- Job: keeps a shoulder bearing of a desktop robot arm from leaving its seat in a printed side cheek.
- Bearing: 6805, 37 mm outside, inner ring 28.8 mm across. Its face lies 3 mm below the cheek's inner face.
- A shaft of up to 28.5 mm turns through the middle.
- The arm turns 1 mm in front of the cheek's inner face, so nothing may stand out there.
- On the cheek's outer side, from 12 mm behind the inner face, a cable chamber 64 mm across surrounds the axis. Fixings have to pass outside it.
- Recess in the cheek's inner face: 64.6 x 64.6 mm with 6 mm corners, 3 mm deep, centred on the axis.
- Load: 60 N along the axis, when the arm is pushed sideways.
- Dry indoor use; 200 a year.

The retainer must touch the bearing's outer ring only, and stay below the cheek's face. A flat plate does both.

- **Bore, 33 mm:** it overlaps the bearing's outside by 2 mm all round and clears the 28.5 mm shaft by 2.25 mm.
- **Thickness, 3 mm:** it fills the depth in front of the bearing and ends flush. It also gives an M3 thread six turns, so the plate is its own nut.
- **Holes:** four M3 on a 53 mm square lie 37.5 mm from the axis, 5.5 mm outside the cable chamber's wall. The screws come from the cheek's outer side, so no head stands toward the arm.
- **Outline:** 64 mm square with 6 mm corners leaves 5.3 mm from each hole's middle to the edge.

Mild steel S235 holds these short threads well at little cost. The plate is laser cut without tooling, tapped in a jig and zinc plated against rust.

The model, in FreeCAD:

```python
"""Bearing retainer. Its face toward the arm, flush with the cheek's inner face, lies on z = 0."""

import FreeCAD as App
import Part
from FreeCAD import Vector

RETAINER, RETAINER_T, RETAINER_BORE, RETAINER_PITCH = 64, 3, 33, 53


def square(pitch):
    return [(a * pitch / 2, b * pitch / 2) for a in (-1, 1) for b in (-1, 1)]


retainer = Part.makeBox(RETAINER, RETAINER, RETAINER_T, Vector(-RETAINER / 2, -RETAINER / 2, 0))
corners = [e for e in retainer.Edges if abs(e.CenterOfMass.z - RETAINER_T / 2) < 1e-6]
retainer = retainer.makeFillet(6, corners)

holes = [Part.makeCylinder(RETAINER_BORE / 2, RETAINER_T)]
for x, y in square(RETAINER_PITCH):
    holes.append(Part.makeCylinder(3 / 2, RETAINER_T, Vector(x, y, 0)))  # M3
retainer = retainer.cut(holes)

result = retainer
Part.show(result)
```
